- Joins a rubber suction cup to a gripper port and carries its air. Heights are from the port face.
- Above: G1/4 port (ISO 228), 10 mm of thread, smooth face 21 mm across. An 11.3 × 2.2 mm O-ring seals on that face and must stay captive.
- In the threaded end: a filter disc 6.8 × 0.5 mm under a pressed rim, 7.05 mm across and 3 mm long, flush with the end. Below them, at least 5 mm of air way.
- Below: a rubber collar 27 mm across starts at -6 mm. Its bore is 13 mm for 3 mm, then narrows to 10.3 mm and ends at -16.5 mm. Under vacuum that lower edge opens to 12.3 mm.
- Stay above -24 mm.
- Pull 25 N; vacuum 0.6 bar; -20 to 90 °C; oil mist.
- Tightened with a 22 mm spanner; at most 15 g.
- 20,000 a year.

The rubber has to snap on and stay on, so the lower end is a spigot with a waist and a bead. The 11 mm waist stretches the 10.3 mm bore and seals. It is 8 mm long with its upper cone, which leaves the bead 0.5 mm past the rubber's edge. The bead is 14 mm across with a back flat to 13.2 mm, so it still catches an edge opened to 12.3 mm. A 10 mm tip and a cone at 30° to the axis start it.

Aluminium 6061-T6 keeps it near 12 g; brass would weigh three times that. Nearly every surface is round, so it is turned from bar, and two flats are milled on the 28 mm flange. Anodising protects it.

The stud is 9 mm long, to clear the port's 10 mm. At its foot, a recess 1.7 mm deep leaves the O-ring 0.5 mm proud, behind 13 mm thread crests. The filter's seat is 3.5 mm deep, the disc and rim together, and steps down to a 6 mm air way.

CAD program (build123d, mm):

```python
"""Fitting."""

from math import hypot, radians, tan
from build123d import *

BELLOWS_H = 53
SHOULDER_WALL = 3  # of the rubber cup's shoulder, at the neck that the spigot passes through
COLLAR_H = 3.8
NECK_RING_H = 3.7
THREAD_D = 13.157  # ISO 228 G1/4 A
THREAD_CREST = 13  # class A allows 0.25 under the major diameter
THREAD_MINOR = 11.445
THREAD_PITCH = 1.337
THREAD_ANGLE = 55
THREAD_ROOT = THREAD_PITCH / 6
THREAD_START = 1  # height at which the groove starts, inside the relief
STUD_L = 9
STUD_TIP_D = 10.8
RELIEF_D = 11.2
RELIEF_L = 1.8
FLANGE_D = 28
FLANGE_H = 6
FLANGE_EDGE = 0.2
FACE_D = 20.5
BEVEL_H = 2
FLATS = 22  # for a 22 mm spanner
RECESS_D = 17.6
RECESS_DEPTH = 0.9  # a shelf that the squeezed seal spreads over
SEAL_SEAT_D = 11.6  # the foot of the relief, which the seal hugs
CRADLE_D = 16.2  # the deep part of the recess
CRADLE_DEPTH = 1.7
CRADLE_R = 1.2
STEP_D = 13  # pilots the collar
STEP_L = 3
WAIST_D = 11
BEAD_D = 14  # its flat back reaches past the neck's lower edge, which opens as the vacuum turns the shoulder up
BEAD_L = 4.7
BEAD_ANGLE = 30
BEAD_TIP_D = 10
BEAD_R = 0.4
BEAD_PLAY = 0.5  # the bead is so far through the neck when the flange meets the collar
AIR_BORE = 6
SPIGOT_BORE = 8
SPIGOT_BORE_L = 19
DRILL_POINT = 140
MOUTH = 0.3  # lead-in at both ends of the air way
FILTER_D = 7
FILTER_H = 3
MESH_WIRE = 0.25
MESH_H = 2 * MESH_WIRE
NECK_RING_Z = BELLOWS_H - COLLAR_H - NECK_RING_H
CEILING_Z = NECK_RING_Z - SHOULDER_WALL
WAIST_L = BELLOWS_H - CEILING_Z - STEP_L + BEAD_PLAY
SPIGOT_L = STEP_L + WAIST_L + BEAD_L
STEP_CONE = (STEP_D - WAIST_D) / 2
BEAD_CONE = (BEAD_D - BEAD_TIP_D) / 2 / tan(radians(BEAD_ANGLE))
SEAT_DEPTH = FILTER_H + MESH_H


def corners(section, points):
    """The vertices of a half section that lie at these (radius, height) points."""
    return [min(section.vertices(), key=lambda v: hypot(v.X - x, v.Y - z)) for x, z in points]


def thread_groove():
    """One right-hand turn of the G1/4 groove."""
    root_x, past = THREAD_MINOR / 2, (THREAD_D - THREAD_MINOR) / 2 + 0.1
    width = THREAD_ROOT + 2 * past * tan(radians(THREAD_ANGLE / 2))
    with BuildPart() as groove:
        with BuildLine():
            Helix(THREAD_PITCH, THREAD_PITCH, root_x)
        with BuildSketch(Plane.XZ):
            Polygon((root_x, -THREAD_ROOT / 2), (root_x + past, -width / 2), (root_x + past, width / 2), (root_x, THREAD_ROOT / 2), align=None)
        sweep(is_frenet=True)
    return groove.part


step_z = -FLANGE_H - STEP_L
bead_z, tip_z = step_z - WAIST_L, -FLANGE_H - SPIGOT_L
stud = [(STUD_TIP_D / 2, STUD_L), (THREAD_CREST / 2, STUD_L - (THREAD_CREST - STUD_TIP_D) / 2),
        (THREAD_CREST / 2, RELIEF_L + (THREAD_CREST - RELIEF_D) / 2), (RELIEF_D / 2, RELIEF_L), (RELIEF_D / 2, 0)]
flange = [(FACE_D / 2, 0), (FLANGE_D / 2, -BEVEL_H), (FLANGE_D / 2, -FLANGE_H)]
spigot = [(STEP_D / 2, -FLANGE_H), (STEP_D / 2, step_z), (WAIST_D / 2, step_z - STEP_CONE), (WAIST_D / 2, bead_z)]
bead = [(BEAD_D / 2, bead_z), (BEAD_D / 2, tip_z + BEAD_CONE), (BEAD_TIP_D / 2, tip_z)]
cradle = (SEAL_SEAT_D / 2, -CRADLE_DEPTH)
point = SPIGOT_BORE / 2 / tan(radians(DRILL_POINT / 2))
groove = thread_groove()
with BuildPart() as fitting:
    # Stud, flange and spigot
    with BuildSketch(Plane.XZ) as section:
        Polygon((0, STUD_L), *stud, *flange, *spigot, *bead, (0, tip_z), align=None)
        chamfer(corners(section, flange[-1:]), FLANGE_EDGE)
        fillet(corners(section, bead[:1]), BEAD_R)
    revolve(axis=Axis.Z)
    # The coarse G1/4 thread, which stands free on the stud
    with Locations(*[(0, 0, THREAD_START + k * THREAD_PITCH) for k in range(round(STUD_L / THREAD_PITCH))]):
        add(groove, mode=Mode.SUBTRACT)
    # Air way, with the filter's seat at the top and a wider bore in the spigot
    with Locations((0, 0, STUD_L)):
        CounterBoreHole(AIR_BORE / 2, FILTER_D / 2, SEAT_DEPTH)
    with BuildSketch(Plane.XZ):
        Polygon((0, tip_z), (SPIGOT_BORE / 2, tip_z), (SPIGOT_BORE / 2, tip_z + SPIGOT_BORE_L), (0, tip_z + SPIGOT_BORE_L + point), align=None)
    revolve(axis=Axis.Z, mode=Mode.SUBTRACT)
    ends = fitting.edges().filter_by(GeomType.CIRCLE).group_by(Axis.Z)
    chamfer([end.sort_by(SortBy.RADIUS)[0] for end in (ends[0], ends[-1])], MOUTH)
    # Recess for the port seal, open to the thread's relief
    with BuildSketch(Plane.XZ) as recess:
        Polygon((SEAL_SEAT_D / 2, 0), cradle, (CRADLE_D / 2, -CRADLE_DEPTH), (CRADLE_D / 2, -RECESS_DEPTH), (RECESS_D / 2, -RECESS_DEPTH), (RECESS_D / 2, 0), align=None)
        fillet(corners(recess, [cradle]), CRADLE_R)
    revolve(axis=Axis.Z, mode=Mode.SUBTRACT)
    # Two spanner flats
    with BuildSketch():
        with GridLocations(0, FLATS + FLANGE_D, 1, 2):
            Rectangle(FLANGE_D, FLANGE_D)
    extrude(amount=-FLANGE_H, mode=Mode.SUBTRACT)

result = fitting.part
```
